Two columns hold the crosshead of a 300 kN press to its base beam, so each is pulled with 150 kN, up to 100,000 times. Heights are from the beam's top face. The beam is 96 mm thick with a 40 mm hole, and a 33 mm high M39 x 3 nut goes underneath. The crosshead's underside must sit at 410 mm; it is 65 mm thick there, also with a 40 mm hole, and a blind nut with 44 mm of M39 x 3 thread goes on top. A rubber ring of 58.5 mm bore seals round the column at 40 to 43 mm, and a clamp of 50 mm bore grips it at 255 mm. The surface is exposed to cement dust and hands. The yearly need is 600.

Both ends need a shoulder to tighten against, so the column is one turned bar with a thinner shank at each end. C45, bought quenched and tempered, is turned on centres, ground, and hard chromed against rust and grit. The body is 49.9 mm before chrome.

At the foot a 60 mm collar, 49 mm high, spreads the nut's clamping force on the beam and stretches the rubber ring. The upper shoulder fixes the 410 mm, which must be equal on both columns or the crosshead tilts.

The shanks are 39.8 mm in the 40 mm holes. Each thread starts 4 mm inside its hole, behind a relief 6 mm wide and 35 mm in diameter. That is the weakest section: 150,000 / 962 = 156 MPa from the pull alone. The threads stand out 36 mm below and 40 mm above, enough to fill the lower nut and stay clear of the blind one's end.

The part in CadQuery (millimetres):

```python
"""Column."""

import cadquery as cq

TABLE_Z = 770
COLUMN_D = 50
COLUMN_FOOT_D = 60
COLUMN_M = 39
COLUMN_BORE = 40
HEAD_Z = 1135
HEAD_END = 65
BEAM_Z = 725
BEAM_T = 96
LOWER_STUD, UPPER_STUD, THREAD_IN, RELIEF = 36, 40, 10, 6
SPAN, COLUMN_FOOT_H = HEAD_Z - BEAM_Z, TABLE_Z + 4 - BEAM_Z
COLUMN_FIT = COLUMN_D - 0.1


def rod(d, z0, z1):
    return cq.Workplane("XY", origin=(0, 0, z0)).circle(d / 2).extrude(z1 - z0)


def groove(root, top, z, width):
    return cq.Workplane("XY", origin=(0, 0, z)).circle(top / 2).circle(root / 2).extrude(width)


COLUMN_ENDS, SHANK = (-BEAM_T - LOWER_STUD, SPAN + HEAD_END + UPPER_STUD), (THREAD_IN - BEAM_T, SPAN + HEAD_END - THREAD_IN)
COLUMN_RELIEFS = [(COLUMN_M - 4, COLUMN_BORE, z, RELIEF) for z in (SHANK[0] - RELIEF, SHANK[1])]

foot = rod(COLUMN_FOOT_D, 0, COLUMN_FOOT_H).faces(">Z").edges().chamfer(1)
studs = rod(COLUMN_M, *COLUMN_ENDS).faces("<Z or >Z").edges().chamfer(2.5)

result = (
    rod(COLUMN_FIT, 0, SPAN)  # before chrome
    .union(foot)
    .union(rod(COLUMN_BORE - 0.2, *SHANK))
    .union(studs)
)
for relief in COLUMN_RELIEFS:
    result = result.cut(groove(*relief))
```
